This piece closes the top of a driverless truck's body and carries the sensor column, the controls and the fixings of the plastic cover. It sits on the upper edge of a steel bulkhead 670 mm wide and 16 mm thick; from the bulkhead's rear face and the truck's centre line (right positive, seen from the front), the column's axis is 69 mm forward with M8 screws at ±68 mm, 31 and 107 mm forward, and cables rise through its middle; M6 cover screws are at ±364/75, an M10 antenna at 181/97, 22 mm switches at 133/67, −116/107 and −164/107, a cord guide for a 16 mm hole at −330/39, and M5 screws down into a reel at −330/67 and −330/102. The cover leaves 175 mm forward in the middle and 100 mm at 425 mm out; a person may lean on the front edge with 1 kN, and 300 are needed a year.

Everything here is a hole pattern in one plane, so the deck is a flat plate, laser-cut from S235 and welded along the bulkhead.

It overhangs the bulkhead by 149 mm. With 1 kN at the front edge spread over about 300 mm of width, 8 mm plate bears 1,000 N × 149 mm / 3,200 mm³ = 47 MPa. The same 8 mm gives the M8, M6 and M10 screws enough thread, so no nuts have to be held under the column, cover or antenna.

The plate is 850 mm wide and 165 mm deep. Its front corners are cut back and rounded to follow the cover. A 48 mm hole under the column passes the cables. The three switches get 22.5 mm holes, the cord guide 16 mm, and the reel's screws 5.5 mm clearance holes, since the reel hangs below and has its own threads.

The model, in FreeCAD:

```python
"""Deck. Top plate of the body: it carries column, buttons and antenna.

Forward is -y; the bulkhead's rear face lies at MAST_FRONT, y = -233, and the plate's underside at z = 0.
"""

import math

import FreeCAD as App
import Part
from FreeCAD import Vector

SIDES = (1, -1)
CLEAR = {3: 3.4, 4: 4.5, 5: 5.5, 6: 6.6, 8: 9, 10: 11, 12: 13.5, 16: 17.5}
PANEL_HOLE = 22.5  # for 22 mm buttons, IEC 60947-5-1
DECK_T = 8
CHANNEL_D = 116
OUTER_Y = -175
MAST_FRONT = OUTER_Y - CHANNEL_D / 2
COLUMN_Y = -302
COLUMN_SCREWS = [(s * 68, COLUMN_Y + t * 38) for s in SIDES for t in SIDES]
ANTENNA_AT, KEY_AT, BUTTONS_AT, CORD_AT = (181, -330), (133, -300), [(-164, -340), (-116, -340)], (-330, -272)
REEL_SCREW_Y = (-300, -335)
LUG_SCREW = (364, -308)


def holes(points, d, depth):
    return [Part.makeCylinder(d / 2, depth, Vector(x, y, 0)) for x, y in points]


def outline(points):
    """A polygon; the third number is the radius of that corner."""
    corners = []
    for i, (x, y, radius) in enumerate(points):
        corner = Vector(x, y, 0)
        before = (Vector(*points[i - 1][:2], 0) - corner).normalize()
        after = (Vector(*points[(i + 1) % len(points)][:2], 0) - corner).normalize()
        half = before.getAngle(after) / 2
        length = radius / math.tan(half)
        middle = (before + after).normalize() * (radius / math.sin(half) - radius)
        corners.append((corner + before * length, corner + middle, corner + after * length))
    edges = []
    for i, (start, middle, end) in enumerate(corners):
        edges.append(Part.LineSegment(corners[i - 1][2], start).toShape())
        edges.append(Part.Arc(start, middle, end).toShape())
    return Part.Face(Part.Wire(edges))


def both(points):
    """A whole outline with its corner radii from its half at +x."""
    return [*points, *((-p[0], *p[1:]) for p in reversed(points) if p[0])]


plate = outline(both([(425, MAST_FRONT, 5), (425, -318, 20), (340, -362, 60), (150, -398, 200)]))
part = plate.extrude(Vector(0, 0, DECK_T))
part = part.cut([
    *holes(COLUMN_SCREWS, 8, DECK_T),
    *holes([(s * LUG_SCREW[0], LUG_SCREW[1]) for s in SIDES], 6, DECK_T),
    *holes([ANTENNA_AT], 10, DECK_T),
    *holes([KEY_AT, *BUTTONS_AT], PANEL_HOLE, DECK_T),
    *holes([CORD_AT], 16, DECK_T),
    *holes([(CORD_AT[0], y) for y in REEL_SCREW_Y], CLEAR[5], DECK_T),
    *holes([(0, COLUMN_Y)], 48, DECK_T),
])

result = part
Part.show(result)
```
